- Inner half of a telescopic shaft that carries torque to a robot's wrist while it lengthens and shortens.
- Datum: upper end, distances measured downward.
- Upper end: held for 20 mm in a clamp with a 45.05 mm square hole. Two 5.5 mm dog points enter opposite faces, 9 mm down and 14 mm off centre.
- Tracks: eight steel rollers run on four flat faces 45 mm apart, with their contact 16 mm off each face's centre line.
- Lower end, at 784 mm: a stop ring with a 5 mm pin through each face, 779 mm down.
- Inside: a guide bush 39.4 mm across slides along. A grease needle must get through one face at 164 mm.
- Peak loads: 230 N m of torque, 5.2 kN on a roller, and 10 kN lengthwise when the travel ends hard.
- 60 needed each year.

Rollers pressing with 5.2 kN on a narrow contact would dent aluminium or soft steel, so the tracks must be hard. Seamless square tube of 42CrMo4, 46 mm across with a 3 mm wall, is sawn to 784 mm, drilled, hardened and tempered, straightened, and ground to 45 mm on its four faces.

Grinding leaves a 2.5 mm wall and a 40 mm bore, which gives the guide bush 0.6 mm of play. In the plain wall, 230 N m makes 230,000/(2 x 42.5² x 2.5) = 25 MPa of shear, which is little. The torque tells under the rollers instead: taken as a thin plate that runs on round the corner, the wall bends there to about 6 x 5200/(2π x 2.5²) = 790 MPa at the peak. So the tube is tempered to 40 to 44 HRC, where it yields above 1000 MPa. The ground flats are about 40 mm wide, so the middle of each roller's contact, at 16 mm, stays 4 mm inside their edges.

All holes are drilled before hardening: two of 5.6 mm for the dog points, four of 5.1 mm for the stop ring's pins, and one of 6 mm for the grease needle. If the pins alone take 10 kN, each presses with 2500/(5 x 2.5) = 200 MPa on the wall. If the two dog points alone hold the upper end against it, each presses with 5000/(5.5 x 2.5) = 364 MPa. The hardened steel bears both.

CAD program (build123d, mm):

```python
"""Square member. Its upper end lies on z = 0, and z runs downward, so the model stands upside down."""

import math
from build123d import *

def tan(degrees):
    return math.tan(math.radians(degrees))


SHOULDER_R = 320
ARM_REACH, ARM_DROP = 530, 42
ROD_L = 1250
PLATFORM_R = 120
CARDAN_RISE = 37  # lower cardan over the platform's axles
ROD_RUN = SHOULDER_R + ARM_REACH - PLATFORM_R
ROD_FALL = math.sqrt(ROD_L**2 - ROD_RUN**2)
TELESCOPE_L = ARM_DROP + ROD_FALL - CARDAN_RISE
DISH_FLOOR = 66
CLAMP_FROM = DISH_FLOOR
CLAMP_SCREW = (-31, 75)
LOCK_SCREW = (14, CLAMP_SCREW[1])
DOG_D = 5.5
SQUARE = 45
SQUARE_STOCK, SQUARE_WALL, SQUARE_R, SQUARE_END = 46, 3, 5, 850  # the steel tube that it is ground from
SQUARE_BORE = SQUARE_STOCK - 2 * SQUARE_WALL
STOP_RING_T = 10
STOP_PIN = (5, 12)
NUT_L = 50
SPLINE_TUBE_TO = 815
NUT_PORT_Z = SPLINE_TUBE_TO - NUT_L / 2  # with the arms level, a grease needle reaches the nut through the square member, above the collar
WAYS = {"+X": (1, 0, 0), "-X": (-1, 0, 0), "+Y": (0, 1, 0), "-Y": (0, -1, 0), "+Z": (0, 0, 1), "-Z": (0, 0, -1)}


def outline(points):
    area = sum(a[0] * b[1] - a[1] * b[0] for a, b in zip(points, [*points[1:], points[0]]))
    with BuildSketch() as flat:
        Polygon(*[p[:2] for p in (points if area > 0 else points[::-1])], align=None)
        for x, y, size in [p for p in points if len(p) > 2]:
            corner = flat.vertices().sort_by_distance((x, y, 0))[0]
            if size > 0:
                fillet(corner, size)
            else:
                chamfer(corner, -size)
    return flat.sketch


def turned(profile, axis="Z"):
    """Revolves (radius, place along the axis) into the piece being built."""
    plane = {"Z": Plane.XZ, "Y": Plane.XY, "X": Plane.YX}[axis]
    revolve(plane * outline(profile), {"Z": Axis.Z, "Y": Axis.Y, "X": Axis.X}[axis])


def on(way, level, points=((0, 0),)):
    """Places on the face that looks that way; points in the two other coordinates."""
    k = "XYZ".index(way[1])
    return [Plane((*p[:k], level, *p[k:]), x_dir=(0, 1, 0) if k == 0 else (1, 0, 0), z_dir=WAYS[way]).location for p in points]


def both(axis, level, points=((0, 0),)):
    return on("+" + axis, level, points) + on("-" + axis, -level, points)


def round_solid(profile):
    with BuildPart() as solid:
        turned(profile)
    return solid.part


def sink(places, steps):
    """Cuts a round hole of (diameter, depth) steps at each place."""
    cutter = round_solid([(0, -steps[0][1]), *[(d / 2, -depth) for d, depth in steps], *([(0, -steps[-1][1])] if steps[-1][0] else [])])
    with Locations(*places):
        add(cutter, mode=Mode.SUBTRACT)


def point(d, depth):
    return [(d, depth), (0, depth + d / 2 / tan(70))]


def drilled(places, d, depth, blind=False):
    sink(places, [(d, 0), *(point(d, depth) if blind else [(d, depth)])])


length = SQUARE_END - CLAMP_FROM
pins = [(0, length - STOP_RING_T / 2)]
with BuildPart() as member:
    with BuildSketch():
        RectangleRounded(SQUARE_STOCK, SQUARE_STOCK, SQUARE_R)
        RectangleRounded(SQUARE_BORE, SQUARE_BORE, SQUARE_R - SQUARE_WALL, mode=Mode.SUBTRACT)
        Rectangle(SQUARE, SQUARE, mode=Mode.INTERSECT)
    extrude(amount=length)
    drilled(both("Y", SQUARE / 2, [(LOCK_SCREW[0], LOCK_SCREW[1] - CLAMP_FROM)]), DOG_D + 0.1, SQUARE_WALL)
    drilled(both("X", SQUARE / 2, pins) + both("Y", SQUARE / 2, pins), STOP_PIN[0] + 0.1, SQUARE_WALL)
    drilled(on("+X", SQUARE / 2, [(0, round(TELESCOPE_L) - NUT_PORT_Z - CLAMP_FROM)]), 6, SQUARE_WALL)  # for the grease needle

result = member.part
```
